Two hydraulic cylinders luff a crane's jib, side by side on one 50 mm steel pin, and each pushes with 96 kN. Measured from the jib's middle plane, the eye of each cylinder lies between 35 and 75 mm, and the 12 mm lug that holds the pin's end between 85 and 97 mm. The lug's nearest edge is 58 mm from the pin's axis. The lug alone is thin for this load and stands away from the eye. Design a reinforcement for the space between them that leaves the eye at least 2 mm of side play. It is used outdoors; 60 a year are needed.

A welded disc on the inner face of the lug is the simplest answer. It is 8 mm thick and fills the space from 85 down to 77 mm, which leaves the eye its 2 mm.

It does two things. The pin now bears on 20 mm of steel in place of 12, so the pressure falls from 160 to 96,000 / (20 × 50) = 96 MPa. The support also moves toward the eye: the lever from the eye's middle shrinks from 36 to 32 mm, and the pin's bending stress drops from about 280 to 250 MPa.

The disc is 90 mm across. That leaves nearly 20 mm of steel round the hole, with room for a fillet weld outside. The hole is 50.7 mm, cut by laser with the outline, since the turning is done in the cylinder's eye and no close fit is needed here. S355 welds to the lug without special care.

The model, in CadQuery:

```python
"""Ram boss. Inside each lug, it bears the pin right beside the cylinder's eye.

The pin's axis lies along Y, at x = 3192 and z = -346. Here y = 0 is the disc's own middle; on the crane that is 81 mm to each side of the jib's middle plane.
"""

import cadquery as cq

JIB_RAM_FOOT = (3192, -346)
PULL_YS = (77, 97)
FOOT_YS = (85, 97)
CUT_PLAY = 0.7
KNEE_BUSH = (50, 55)

result = (
    cq.Workplane("XZ")
    .moveTo(*JIB_RAM_FOOT)
    .circle(90 / 2)
    .moveTo(*JIB_RAM_FOOT)
    .circle((KNEE_BUSH[0] + CUT_PLAY) / 2)
    .extrude((FOOT_YS[0] - PULL_YS[0]) / 2, both=True)
)
```
